A radial drill's arm climbs a rack that turns round the column with it. The rack's foot stands in a steel collar, and this ring is the bearing between that collar and the fixed iron pedestal.

The pedestal has a flat recess, 135 mm in diameter and 1 mm deep. The collar, 136 mm in diameter, turns with its underside 2 mm above the recess's floor. The column, 115 mm in diameter, passes through the middle.

The rack's tenon comes down through the collar and ends 0.5 mm above that floor. It is 19.6 mm wide and lies between 57.6 and 62.6 mm from the column's axis. The ring must go round with it, so that only its underside slides.

It carries 2400 N while the arm is raised, and is swung by hand, either way, without limit. There is grease, and some iron dust. We build 200 machines a year, with one ring in each.

With steel above and iron below, the sliding piece should be bronze. The ring is flat, so I cut it by laser from 2 mm phosphor bronze sheet and tumble it to take off the burr, which would score the seat.

It measures 116 mm inside and 134.5 mm outside, so it clears the column by 0.5 mm and the recess's wall by 0.25 mm. That leaves about 3,500 mm² of face, or 0.7 MPa on average. But the rack stands on one side: it is 28 mm wide, and the collar, 18 mm thick, spreads its load over some 64 mm of the ring, which is about 500 mm² without the notch. 2400 N / 500 mm² = 4.8 MPa, still a light load for greased bronze at hand speed. Half the thickness stands out of the recess and keeps the collar 1 mm off the pedestal's rim.

A notch in the inner edge, 20.4 mm wide, lets the tenon in with 0.4 mm on each side and drives the ring round. It stops 63 mm from the axis. At least 3.4 mm of rim remains outside it, so the ring stays closed.

CAD program (OpenSCAD, mm):

```openscad
// Thrust ring. The rack's tenon passes through its notch, and takes it round on the pedestal.

$fn = 360;
eps = 0.01;

COLUMN_D = 115;
COLLAR_D = 136;
THRUST_RING_T = 2;
LIFT_RACK_Y = 57.6;
TENON_W = 20;
TENON_PLAY = 0.4;
TENON_T = 5;

half = (TENON_W + TENON_PLAY) / 2;

module make_ring(bore, outside, length) {
    linear_extrude(length)
        difference() {
            circle(d = outside);
            circle(d = bore);
        }
}

difference() {
    make_ring(COLUMN_D + 1, COLLAR_D - 1.5, THRUST_RING_T);
    translate([-half, 0, -eps])
        cube([2 * half, LIFT_RACK_Y + TENON_T + 0.4, THRUST_RING_T + 2 * eps]);
}
```
